We need the sloping face of a cleaning robot's hood, where the attendant finds screen and handles. It fills an opening 470 mm wide between two side sheets and 236 mm up a 45° slope, and is joined to those sheets and to the roof sheet above. Below, the cabinet's rear wall, 2 mm thick, stands flush with the opening's lower edge and ends 0.5 mm under it; the face is not joined to it. Datum: middle of the lower edge, y up the slope.

- Touch screen: body 168 × 116 mm passing through, centred at y 92; four M3 threads at x ±90, y 42.5 and 141.5.
- Two handles: feet at x ±203, y 32 and 200, each with an M6 thread in its end. Under each foot lies a small plate with two M3 screws, 11.5 mm above and below the foot.
- Printed visor: four 3.9 mm tapping screws from behind, at x ±50 and ±150, y 190.

One handle may be pulled square to the face with 300 N. The face is wiped with wet cloths. Fifty a year.

The handles decide the thickness. A pull of 300 N puts 150 N on each foot, 32 mm from the welded side edge. Spread over a strip 64 mm wide, that is 4.8 N m. In 3 mm sheet it makes 50 MPa; in 2 mm it would make 112, more than the roughly 90 MPa that 5052 keeps beside a weld. Three millimetres also gives the M3 threads under the handles six turns.

So this is a flat 3 mm sheet of 5052-H32, cut by laser, 470 × 233 mm, welded in and painted. It starts 3 mm up the slope. There is no bend in it, as the neighbouring sheets give it its angle and stiffen three of its edges. The fourth is free, and leaves a slot 2 mm wide over the rear wall. Open, it would let water wiped down the face drip into the cabinet, so once the hood is screwed down the slot is closed over its whole 470 mm with a bead of neutral-cure silicone. The bead lies between the painted edges of sheet and wall, and is smoothed to slope outward, so that the water runs off down the outside of the wall. Whoever takes off the hood or the rear wall cuts the bead, and lays a new one afterwards.

The screen's window is 169 × 117, half a millimetre clear all round. Screen, handles and visor get clearance holes of 3.4, 6.6 and 4.5 mm and are screwed from behind, so those screws are out of reach from outside.

The part in build123d (millimetres):

```python
"""Console."""

from math import hypot, radians, sin
from build123d import *

def grid_of(xs, ys):
    return [(x, y) for y in ys for x in xs]


def shifted(spots, at):
    return [(x + at[0], y + at[1]) for x, y in spots]


def both(value):
    return -value, value


CLEAR = {2.5: 2.9, 3: 3.4, 4: 4.5, 5: 5.5, 6: 6.6, 8: 9}
SHEET = 2
END_X = 237
CABINET_Z = 941
HOOD_Z = 1108
CONSOLE_ANGLE = 45
CONSOLE_T = 3
SCREEN = (190, 139)
SCREEN_AT = 92
SCREEN_BODY = (168, 116, 28)
HANDLE_X = 203
HANDLE_FEET = (32, 200)
ROSE_SCREWS = grid_of([0], both(11.5))
VISOR_SPOTS = grid_of((-150, -50, 50, 150), [190])


def level(z, up=1):
    return Plane((0, 0, z), (1, 0, 0), (0, 0, up))


def broken(profile):
    """The corners of an outline; a third number chamfers that corner."""
    corners = []
    for before, here, after in zip(profile[-1:] + profile, profile, profile[1:] + profile[:1]):
        if len(here) == 2:
            corners.append(here)
            continue
        for other in before, after:
            part = here[2] / hypot(other[0] - here[0], other[1] - here[1])
            corners.append((here[0] + (other[0] - here[0]) * part, here[1] + (other[1] - here[1]) * part))
    return corners


def turned_solid(profile, on=Plane.XY):
    section = Face(Wire.make_polygon([(r, 0, z) for r, z in broken(profile)]))
    return Solid.revolve(section, 360, Axis.Z).moved(on.location)


def sleeve(bore, d, z0, z1, edge=0):
    """The half section of a plain ring, with its outer edges broken."""
    cut = (edge,) if edge else ()
    return [(bore / 2, z0), (d / 2, z0, *cut), (d / 2, z1, *cut), (bore / 2, z1)]


def sink(on, spots, profile):
    add([turned_solid(profile, on.shift_origin(on.from_local_coords(spot))) for spot in spots], mode=Mode.SUBTRACT)


def holes(on, spots, d, depth):
    sink(on, spots, sleeve(0, d, -depth, 0.1))


def rounded_outline(corners):
    """A face through (x, y) corners; a third number rounds that corner."""
    face = Face(Wire.make_polygon([c[:2] for c in corners]))
    for c in corners:
        if len(c) == 3:
            face = face.fillet_2d(c[2], [face.vertices().sort_by_distance(c[:2])[0]])
    return face


def plate(on, corners, thickness, mode=Mode.ADD):
    extrude(rounded_outline(corners).moved(on.location), thickness, on.z_dir, mode=mode)


def window(x0, x1, y0, y1, r=0):
    return [(x, y, r) if r else (x, y) for x, y in ((x0, y0), (x1, y0), (x1, y1), (x0, y1))]


def centred(at, half, r=0):
    return window(at[0] - half[0], at[0] + half[0], at[1] - half[1], at[1] + half[1], r)


CONSOLE_L = (HOOD_Z - CABINET_Z) / sin(radians(CONSOLE_ANGLE))
HOOD_X = END_X - SHEET
HANDLE_SPOTS = grid_of(both(HANDLE_X), HANDLE_FEET)
SCREEN_SPOTS = shifted(grid_of(both(SCREEN[0] / 2 - 5), both(SCREEN[1] / 2 - 20)), (0, SCREEN_AT))

with BuildPart() as console:
    plate(level(-CONSOLE_T), window(-HOOD_X, HOOD_X, CONSOLE_T, CONSOLE_L), CONSOLE_T)  # silicone closes the slot under it once the hood is on
    plate(level(-CONSOLE_T), centred((0, SCREEN_AT), [size / 2 + 0.5 for size in SCREEN_BODY[:2]], 2), CONSOLE_T, Mode.SUBTRACT)
    holes(Plane.XY, SCREEN_SPOTS, CLEAR[3], CONSOLE_T)
    holes(Plane.XY, HANDLE_SPOTS, CLEAR[6], CONSOLE_T)
    holes(Plane.XY, [spot for foot in HANDLE_SPOTS for spot in shifted(ROSE_SCREWS, foot)], 3, CONSOLE_T)
    holes(Plane.XY, VISOR_SPOTS, CLEAR[4], CONSOLE_T)

result = console.part
```
